This conductor feeds one phase of a motor from a 2.5 mm² lead to two coil ends; 12,000 a year. Each coil end draws 9.7 A, 29 A in bursts.

Heights are from the floor of its channel, radii from the motor axis. The channel is a groove in a plastic ring, 3.8 mm wide and 3.5 mm deep, centred at 52.7 mm. The coil ends are 2.06 mm wires standing upright at 76.3 mm, 150 degrees apart, and stop at 11.3 mm height. A crimped sleeve, 4 mm long, will join each to this part. On the way out lie three other conductors, 1 mm thick, in channels at 57.9, 63.1 and 68.3 mm; keep 3 mm of air above them. The lead is soldered on before the part is laid in its channel, at the end nearer the motor's top. A bare metal cover lies at 14 mm height, and four bosses on it, 10 mm wide and centred at 52 mm radius, come down to 11 mm; none is nearer than 39 degrees to the coil end by the lead, or 9 degrees to the other. Beyond 68 mm radius it is lined with insulating film, whose face lies at 13.5 mm.

The lead joins at one coil end, so the arc carries only the other coil's 9.7 A. Copper strip 1 mm thick and 3.4 mm wide takes that at 2.9 A/mm² and drops into the 3.8 mm channel.

It is blanked flat as an arc, and both ends are bent up with a 1 mm inside radius. Each upright then reaches 23.5 mm outward as a bridge between 4 and 6.8 mm height, which clears the other conductors by 3 mm and the channel walls by 0.5 mm. The bridge ends in a tip 2.4 mm wide that rises to 11.3 mm, flush with the wire, for the sleeve to close round both.

The arc stops about 2.3 degrees short of each wire, so that the tip lies flat against it. At the fed end an eye with a 2.2 mm hole takes the lead's strands. Its top is at 9.6 mm, 4.4 mm below the bare cover, and no boss stands over it.

The model, in build123d:

```python
"""Bus bar W."""

import math
from build123d import *

TOOTH_SQUEEZE = 0.07  # the motor's housing, shrunk on round the teeth, presses each so far in toward the axis
TEETH = 12
TOOTH_W = 14
LINER_T = 0.25
WIRE_D = 2
ENAMEL = 0.03
WIRE_PITCH = 2.15
WIRE_FIRST = 71.7
WIRE_R = WIRE_D / 2 + ENAMEL
LAYER_PITCH = 0.85 * WIRE_PITCH
COIL_LEGS = (19, 17, 14, 14)  # straight runs in each layer: 32 turns, 46 % of the bare slot in copper
TAIL_JOG = 4.2
GROOVE_R = 68.3
GROOVE_PITCH = 5.2
GROOVES = {name: GROOVE_R - GROOVE_PITCH * k for k, name in enumerate(("star", "link", "U", "W", "V"))}
BAR_W = 3.4
BAR_T = 1
BAR_BEND = 1
BRIDGE_FROM, BRIDGE_TO, TANG_H, TANG_W, EYE_D, EYE_HOLE = 4, 6.8, 11.3, 2.4, 5.6, 2.2  # a bridge clears the bars under it by 3
PHASES = {"U": ((-5, 0), -1), "V": ((-4, 3), 0), "W": ((-1, 4), 1)}  # the two teeth that each bar feeds, counted from the top one, and its lead's place among the three leads, which is not used here


def polar(radius, angle):
    return radius * math.cos(math.radians(angle)), radius * math.sin(math.radians(angle))


TOOTH_ANGLES = [90 + 360 / TEETH * k for k in range(TEETH)]


def coil_legs():
    """Where each straight run of a coil lies beside the tooth, in winding order; z is its layer."""
    legs, x = [], WIRE_FIRST + WIRE_PITCH
    for layer, count in enumerate(COIL_LEGS):
        for k in range(count):
            x += (-1) ** (layer + 1) * (WIRE_PITCH / 2 if k else WIRE_PITCH)
            legs.append(Vector(x, (-1) ** len(legs) * (TOOTH_W / 2 + LINER_T + WIRE_R + layer * LAYER_PITCH), layer))
    return legs


def tail(tooth, which):
    """Radius and angle at which a coil's first (0) or last (-1) end stands up behind the stator."""
    x, y, _ = coil_legs()[which] + (TAIL_JOG - TOOTH_SQUEEZE, 0, 0)
    return math.hypot(x, y), TOOTH_ANGLES[0] + 360 / TEETH * tooth + math.degrees(math.atan2(y, x))


TANG_OFFSET = BAR_BEND + BAR_T + WIRE_R  # from where a conductor bends up to the middle of the tail that lies on its tang


def tang_outline(reach=0, eye=False):
    """The upright end of a conductor, with y from its underside. It bridges the other grooves to a tail that stands reach to its side; the eye takes a lead."""
    half, way = BAR_W / 2, math.copysign(1, reach)
    near, far = abs(reach) - TANG_W / 2, abs(reach) + TANG_W / 2
    tip = [(far, TANG_H), (near, TANG_H), (near, BRIDGE_TO)]
    bridge = [(half, BRIDGE_FROM), (far, BRIDGE_FROM), *tip, (-half, BRIDGE_TO)] if reach else [(far, BRIDGE_TO), *tip]
    points = [(way * x, y) for x, y in ((-half, BAR_BEND + BAR_T), (half, BAR_BEND + BAR_T), *bridge)]
    with BuildSketch() as sketch:
        Polygon(*points[::int(way)], align=None)
        fillet(sketch.vertices().filter_by(lambda v: v.Y > BAR_BEND + BAR_T + 0.1), BAR_T / 2)
        if eye:
            with Locations((0, BRIDGE_TO)):
                Circle(EYE_D / 2)
                Circle(EYE_HOLE / 2, mode=Mode.SUBTRACT)
    return sketch.sketch


def strip(radius, start, end):
    """An arc of a conductor."""
    with BuildSketch() as sketch:
        with BuildLine():
            arcs = [CenterArc((0, 0), radius + side * BAR_W / 2, start, end - start) for side in (-1, 1)]
            Line(arcs[0] @ 0, arcs[1] @ 0)
            Line(arcs[0] @ 1, arcs[1] @ 1)
        make_face()
    return sketch.sketch


def bend_angle(tooth, which, way):
    """Where a conductor bends up to meet a tail; way is -1 at its start and 1 at its end."""
    radius, angle = tail(tooth, which)
    return angle - way * math.degrees(math.asin(TANG_OFFSET / radius))


def bar_plan(groove, teeth, which, fed=None):
    """The flat part of a bar, and for each of its ends the place of its bend and its outline."""
    radius, reach = GROOVES[groove], math.sqrt(tail(0, which)[0] ** 2 - TANG_OFFSET**2) - GROOVES[groove]
    angles = [bend_angle(tooth, which, way) for tooth, way in zip(teeth, (-1, 1))]
    return strip(radius, *angles), [(Location(polar(radius, a), a + 90 - 90 * way), tang_outline(way * reach, tooth == fed)) for tooth, a, way in zip(teeth, angles, (-1, 1))]


def phase_plan(phase):
    """The lead goes to the end that is nearer the top."""
    return bar_plan(phase, PHASES[phase][0], 0, min(PHASES[phase][0], key=abs))


def upright(outline):
    """A tang with its bend, which begins on the x axis and runs on along y."""
    with BuildPart() as tang:
        with BuildSketch(Plane.XZ):
            Rectangle(BAR_W, BAR_T, align=(Align.CENTER, Align.MIN))
        revolve(axis=Axis((0, 0, BAR_T + BAR_BEND), (1, 0, 0)), revolution_arc=90)
        with BuildSketch(Plane.XZ.offset(-BAR_BEND)):
            add(outline)
        extrude(amount=BAR_T, dir=(0, 1, 0))
    return tang.part


def conductor(flat, tangs):
    uprights = [(place, upright(outline)) for place, outline in tangs]
    with BuildPart() as bar:
        extrude(flat, amount=BAR_T, dir=(0, 0, 1))
        for place, tang in uprights:
            with Locations(place):
                add(tang)
    return bar.part


result = conductor(*phase_plan('W'))
```
